Small brushed motors drive the wheels and side brushes of a floor robot, and all four use the same first gear. It sits on a 2 mm steel motor shaft with a knurl of 2.01 mm, and must never slip or creep off. It meshes with an acetal wheel of 31 teeth, module 0.5, 20° pressure angle and 3.2 mm face width. That wheel has a profile shift of -0.3, and its axis is 11 mm away. Measured from the motor's face, the knurl runs from 1.8 to 5.2 mm, and the acetal wheel's teeth from 1.8 to 5 mm in the wheel drives and from 2.5 to 5.7 mm in the brush drives. In these the motor stands on top, and the wheel can sink another 0.5 mm away from it. The motor turns at up to 5,500 rpm and gives 11 mN m at its peak. Screw heads on the motor's face leave a radius of 5.7 mm free. The yearly need is 400,000.

At 11 mN m the tooth force is only 3.4 N, so the grip on the shaft decides the material. A plastic bore this small would relax on the knurl; brass holds its press fit and runs well against acetal. The blank is turned, reamed to 2 mm and parted off, and the teeth are hobbed on that bore so that they run true to it.

The 11 mm centre distance and the 31-tooth wheel leave 13 teeth. At 20°, 13 standard teeth would be undercut, so the profile is shifted out by 0.3. The wheel's opposite shift keeps the centres at 11 mm. The tips reach a radius of 3.9 mm, well inside the screw heads.

It is 3.4 mm wide, as long as the knurl that it covers. In the wheel drives it meets the acetal wheel's full 3.2 mm, with 0.2 mm to spare at the outer end only, so sitting too far out costs contact. In the brush drives the acetal wheel stands 0.7 mm farther from the motor, and only 2.7 mm of its face is in contact, or 2.2 mm once the wheel has sunk; there, sitting too deep costs more. At 3.4 N, 2.2 mm of face still keeps the bending stress in the acetal teeth below 20 MPa, which they bear. A 0.2 mm chamfer at one end of the bore starts it on the shaft.

CAD program (build123d, mm):

```python
"""Motor pinion."""

from functools import cache
from math import acos, cos, pi, radians, sin, tan
from build123d import *

DRAFT = 1.0
HEIGHT = 74
FINE = 0.5
SHIFT = 0.3
BACKLASH = 0.12
Z_PINION = 13
MOTOR_SHAFT = 2
PINION_W, PINION_LEAD = 3.4, 0.2


def discs(diameter, *points):
    with BuildSketch() as sketch, Locations(*[p[:2] for p in points] or [(0, 0)]):
        Circle(diameter / 2)
    return sketch.sketch


def rise(plan, start, end, lean=DRAFT, mode=Mode.ADD, on=Plane.XY):
    """Extrudes a plan from height start to height end; its sides lean in by the draft angle on the way."""
    base, way = on.offset(start), on.z_dir * (1 if end > start else -1)
    bodies = extrude(base * plan, abs(end - start), dir=way, mode=Mode.PRIVATE).solids()
    if lean:
        sides = [[f for f in body.faces() if abs(f.normal_at().dot(way)) < 0.01] for body in bodies]
        bodies = [body.draft(faces, Plane(base.origin, z_dir=way), lean) for body, faces in zip(bodies, sides)]
    add(list(bodies), mode=mode)


def sink(plan, start, end, lean=DRAFT, on=Plane.XY):
    """A pocket or hole, cut from height start to height end."""
    rise(plan, start, end, lean, Mode.SUBTRACT, on)


@cache
def teeth(module, count, shift):
    """A 20 degree involute spur gear with a tooth on +x."""
    pitch = module * count / 2
    base, tip, root = pitch * cos(radians(20)), pitch + module * (1 + shift), pitch - module * (1.25 - shift)
    foot = max(base, root)

    def half(radius):
        angle = acos(base / max(radius, base))
        at_pitch = (pi / 2 + 2 * shift * tan(radians(20)) - BACKLASH / 2 / module) / count
        return at_pitch + tan(radians(20)) - radians(20) - tan(angle) + angle

    def at(radius, angle):
        return radius * cos(angle), radius * sin(angle)

    with BuildLine() as tooth:
        for side in (-1, 1):
            ThreePointArc(*[at(r, side * half(r)) for r in (foot, 0.55 * foot + 0.45 * tip, tip)])
            if root < foot:
                Line(at(root, side * half(foot)), at(foot, side * half(foot)))
        Line(at(tip, -half(tip)), at(tip, half(tip)))
        Line(at(root, half(foot)), at(root, 2 * pi / count - half(foot)))
    with BuildSketch() as sketch:
        make_face([edge.rotate(Axis.Z, 360 * k / count) for k in range(count) for edge in tooth.edges()])
    return sketch.sketch


ON_ITS_LID = Pos(0, 0, HEIGHT) * Rot(0, 180, 0)


def at(x=0, y=0, z=0):
    return ON_ITS_LID * Pos(x, y, z)


with BuildPart() as part:
    extrude(teeth(FINE, Z_PINION, SHIFT), PINION_W)
    sink(discs(MOTOR_SHAFT), -1, PINION_W + 1, 0)
    chamfer(part.faces().sort_by(Axis.Z)[0].inner_wires()[0].edges(), PINION_LEAD)

result = part.part
```
